Design a propeller for a small ducted thruster that pushes ahead when it turns anticlockwise, seen from astern. It must also run in reverse.

Distances are aft from the motor body's rear face. The shaft is 8 mm across up to 28.5, then carries an M5 thread for a nut and washer. A cross pin, 2 mm thick and 16 long, sits at 11. The duct's hub ends at 4, and the duct is straight from 9 to 29, with a 92 mm bore.

The motor gives 0.35 N m at 3,000 rpm, 0.5 N m at its peak, and we count on 40 N of thrust. The robot swims at about half a metre a second, in water with silt and sometimes salt. Two of this hand are needed a year.

Twisted blades at two a year rule out a mould, so it is sintered from PA12 powder, which needs no supports and doesn't corrode.

Three left-handed blades of 70 mm pitch sweep about 88 mm, which leaves 1.8 mm to the duct. They are widest, 30 mm, at a radius of 31. Their sections are plain ellipses, the same both ways, since it also runs astern. Near the hub they are about 18 × 3.3 mm: a third of the thrust there gives 13.3 × 19.5 / 19 = 14 MPa, under a third of PA12's strength.

The hub is 23 across and 20 long, from 9 to 29. It stands 0.5 mm past the shaft's shoulder, so the nut clamps it.

A slot in its front face, 2.3 wide, drops over the cross pin. At 0.5 N m the pin presses with about 5 MPa.

CAD program (FreeCAD, mm):

```python
"""Left propeller. Z points ahead along the shaft; the motor body's rear face is at z = -20."""

import math
import FreeCAD as App
import Part
from FreeCAD import Vector

PROP_D, PROP_PITCH, PROP_Z, PROP_HUB, PROP_PIN_Z = 89, 70, -39, (23, 20), -31

BLADE = [(8, 15, 3.4), (20, 25, 3), (31, 30, 2.4), (40, 26, 1.8), (PROP_D / 2 - 1, 16, 1.5)]  # radius, chord, thickness

sections = []
for r, chord, thick in BLADE:
    pitch = math.atan(PROP_PITCH / (2 * math.pi * r))
    center = Vector(r, 0, PROP_Z)
    along = Vector(0, math.cos(pitch), -math.sin(pitch))
    across = Vector(0, math.sin(pitch), math.cos(pitch))
    ellipse = Part.Ellipse(center + along * (chord / 2), center + across * (thick / 2), center)
    sections.append(Part.Wire([ellipse.toShape()]))
blade = Part.makeLoft(sections, True, False, False, 8)

axis = Vector(0, 0, 1)
hub = Part.makeCylinder(PROP_HUB[0] / 2, PROP_HUB[1], Vector(0, 0, PROP_Z - PROP_HUB[1] / 2))
hub.rotate(Vector(0, 0, 0), axis, 60)  # keeps the seam clear of the blades
screw = hub.fuse([blade.rotated(Vector(0, 0, 0), axis, angle) for angle in (0, 120, 240)])

screw = screw.cut(Part.makeCylinder(8.3 / 2, -2 * PROP_Z, Vector(0, 0, 2 * PROP_Z)))
screw = screw.cut(Part.makeBox(2.3, 17, 10, Vector(-2.3 / 2, -17 / 2, PROP_PIN_Z - 1.1)))  # takes the drive pin

result = screw
Part.show(result)
```
